The last gear of a small robot's drive must also be the shaft that carries the road wheel, at 197 rpm, with 0.23 N m when the wheel jams and 25 N across it when someone leans on the car. With z outward from the housing's joint, a 10-tooth pinion (module 0.7, 20°, shifted 0.4) drives it at 2.3 to 1 from 11.8 mm away, free from z = 4.9 to 8.75; the housing wall, with a 5.8 mm hole, lies at z = 8.9 to 10.1; the wheel stops at z = 11.1 on the common 5.4 mm end with flats 3.7 apart, which reaches to z = 19.2, and has its middle at z = 29.1. A steel rod from the far side enters at z = 5.1 and ends at z = 17.1 in a 2 mm square with 0.5 mm corners; an idler turns on the rod up to z = 4.95, and 40,000 are needed a year.

Gear and shaft in one moulding save a joint that would have to carry 0.23 N m. Acetal suits both the teeth and the greased journal.

The 23 teeth roll on a radius of 8.22 mm, so a jam puts 0.23 / 0.00822 = 28 N on them. They are 3.3 mm wide, or 8.5 N per mm, with rounded roots. Behind them the wheel is cored to a 1.8 mm web, to even out the thickness.

The leaning load bends the shaft with 25 x 18 = 450 N mm at the wheel's shoulder. The steel square inside is far stiffer than the acetal and takes roughly three quarters of that. Its seat is 1.98 mm across and grips the last 6.5 mm; the mouth before it is drafted, so that the rod starts easily.

The journal is 5.6 mm. A 7.6 mm collar stops 0.15 mm short of the wall and takes side thrust. A 1.6 mm bore runs on to the tip, so one core pin forms seat and bore.

The model, in build123d:

```python
"""Output gear."""

from functools import cache
from math import acos, cos, pi, radians, sin, tan
from build123d import *

UP = (Align.CENTER, Align.CENTER, Align.MIN)
DOWN = (Align.CENTER, Align.CENTER, Align.MAX)
DRAFT, LEAD_IN = 0.6, 0.3
SIDES = (-1, 1)  # the two flanks of a tooth
CASE_WALL = 1.2
CASE_EDGE = 0.5
BASE_DEPTH, COVER_DEPTH = 8.7, 10.1
JOURNAL_D = 5.6
SPUR_MODULE = 0.7
PRESSURE = radians(20)
BACKLASH = 0.1
WHEEL_TEETH = 23
ROOT_ROUND = 0.3
WHEEL_RADII = (7.25, 8.8)
FACE, OUTPUT_FACE, OUTPUT_RIM, WHEEL_GAP, STAGE, END_PLAY = 1.8, 3.3, 1.4, 0.4, 3.8, 0.15
FIRST_Z = -0.7
HUB_D = 4.4
ROD_SQUARE = 2
ROD_CORNER = 0.5
ROD_SEAT = 6.5
ROD_REACH = 12
LIGHT = 0.02
COMPOUND_L = STAGE + FACE + 0.05
OUTPUT_Z = FIRST_Z + STAGE + FACE + WHEEL_GAP
ROD_TO = FIRST_Z + COMPOUND_L + END_PLAY
SHAFT_D, SHAFT_FLATS, SHAFT_SPAN, SHAFT_EDGE = 5.4, 3.7, 37, 0.5
WHEEL_SHOULDER = 1
SHAFT_HOLE, COLLAR_D, COLLAR_T = 1.6, 7.6, 1.4
SHAFT_OUT = (SHAFT_SPAN - BASE_DEPTH - COVER_DEPTH) / 2


def polar(radius, angle):
    return radius * cos(angle), radius * sin(angle)


def flatted(diameter, flats, rotation=0):
    """A circle with two flats, which face along x unless it is turned."""
    with BuildSketch() as section:
        Circle(diameter / 2)
        Rectangle(flats, diameter + 1, rotation=rotation, mode=Mode.INTERSECT)
    return section.sketch


def turned(points, radius=0):
    """A closed (r, z) outline to revolve about z; radius rounds its corners."""
    with BuildSketch(Plane.XZ) as section:
        with BuildLine():
            FilletPolyline(*points, radius=radius, close=True) if radius else Polyline(*points, close=True)
        make_face()
    return section.sketch


def drafted_pin(diameter, z_tip, z_root):
    """A drafted core pin or boss, of that diameter at its tip."""
    with BuildPart() as pin:
        revolve(turned([(0, z_tip), (diameter / 2, z_tip), (diameter / 2 + abs(z_root - z_tip) * tan(radians(DRAFT)), z_root), (0, z_root)]))
    return pin.part


def mouth(part):
    """The edges of the bore in a part's lowest face."""
    return part.faces().sort_by(Axis.Z)[0].inner_wires()[0].edges()


def involute(angle):
    return tan(angle) - angle


def half_tooth(module, teeth, shift, radius):
    """Half the angle that a tooth fills at this radius, without backlash."""
    base = module * teeth / 2 * cos(PRESSURE)
    return (pi / 2 + 2 * shift * tan(PRESSURE)) / teeth + involute(PRESSURE) - involute(acos(min(base / radius, 1)))


def gear_outline(module, teeth, shift, root, tip):
    """Involute teeth with round roots, one of them on +x."""
    base = module * teeth / 2 * cos(PRESSURE)
    thinning = BACKLASH / 2 / (module * teeth)
    flank = [(r, half_tooth(module, teeth, shift, r) - thinning) for r in (base, (base + tip) / 2, tip)]
    with BuildSketch() as tooth:
        with BuildLine():
            for s in SIDES:
                Line((0, 0), polar(base, s * flank[0][1]))
                ThreePointArc(*[polar(r, s * half) for r, half in flank])
            Line(*[polar(tip, s * flank[-1][1]) for s in SIDES])
        make_face()
    with BuildSketch() as outline:
        Circle(root)
        with PolarLocations(0, teeth):
            add(tooth.sketch)
        fillet(outline.vertices().sort_by_distance((0, 0, 0))[:2 * teeth], ROOT_ROUND * module)
    return outline.sketch


@cache
def wheel_teeth():
    return gear_outline(SPUR_MODULE, WHEEL_TEETH, 0, *WHEEL_RADII)


def shaft_flats(shoulder_z, length, size=(SHAFT_D, SHAFT_FLATS)):
    """The flatted end of a TT gear motor's shaft, or a socket for it, from its shoulder along +z."""
    with BuildPart() as flats:
        with BuildSketch(Plane.XY.offset(shoulder_z)) as section:
            add(flatted(*size, 90))
            fillet(section.vertices(), SHAFT_EDGE)
        extrude(amount=length, taper=DRAFT)
    return flats.part


def shaft_end(wall_at, shoulder, inner_end, rod_end):
    """A hub, a collar, the journal in the case wall and the flatted end, along +z; it is bored from the rod's end to the tip."""
    tip, thrust = wall_at + SHAFT_OUT, wall_at - CASE_WALL - END_PLAY
    with BuildPart() as end:
        with Locations((0, 0, inner_end)):
            Cone(HUB_D / 2 - 0.1, HUB_D / 2, thrust - inner_end, align=UP)
        with Locations((0, 0, thrust)):
            Cylinder(COLLAR_D / 2, COLLAR_T, align=DOWN)
        with BuildSketch(Plane.XY.offset(thrust)):
            Circle(JOURNAL_D / 2)
        extrude(amount=wall_at + shoulder - thrust, taper=DRAFT)
        add(shaft_flats(wall_at + shoulder, SHAFT_OUT - shoulder))
        chamfer(end.edges().group_by(Axis.Z)[-1], LEAD_IN)
        add(drafted_pin(SHAFT_HOLE, tip, rod_end), mode=Mode.SUBTRACT)
    return end.part


def rod_square(grow=0):
    with BuildSketch() as square:
        RectangleRounded(ROD_SQUARE + grow, ROD_SQUARE + grow, ROD_CORNER + grow / 2)
    return square.sketch


with BuildPart() as gear:
    with BuildSketch(Plane.XY.offset(OUTPUT_Z)):
        add(wheel_teeth(), rotation=180)
    extrude(amount=OUTPUT_FACE)
    # Cored from below to a web
    with Locations((0, 0, OUTPUT_Z)):
        Cylinder(WHEEL_RADII[0] - OUTPUT_RIM, OUTPUT_FACE - FACE, align=UP, mode=Mode.SUBTRACT)
    fillet(gear.edges(Select.LAST).sort_by(Axis.Z)[-1], CASE_EDGE)
    add(shaft_end(COVER_DEPTH, WHEEL_SHOULDER, ROD_TO, ROD_TO + ROD_REACH))
    # Square seat that grips the rod's end, behind a drafted mouth
    with BuildSketch(Plane.XY.offset(ROD_TO + ROD_REACH - ROD_SEAT)) as seat:
        add(rod_square(-LIGHT))
    extrude(amount=ROD_SEAT, mode=Mode.SUBTRACT)
    extrude(seat.sketch, amount=ROD_SEAT - ROD_REACH, taper=-DRAFT, mode=Mode.SUBTRACT)
    chamfer(mouth(gear.part), LEAD_IN / 2)

result = gear.part
```
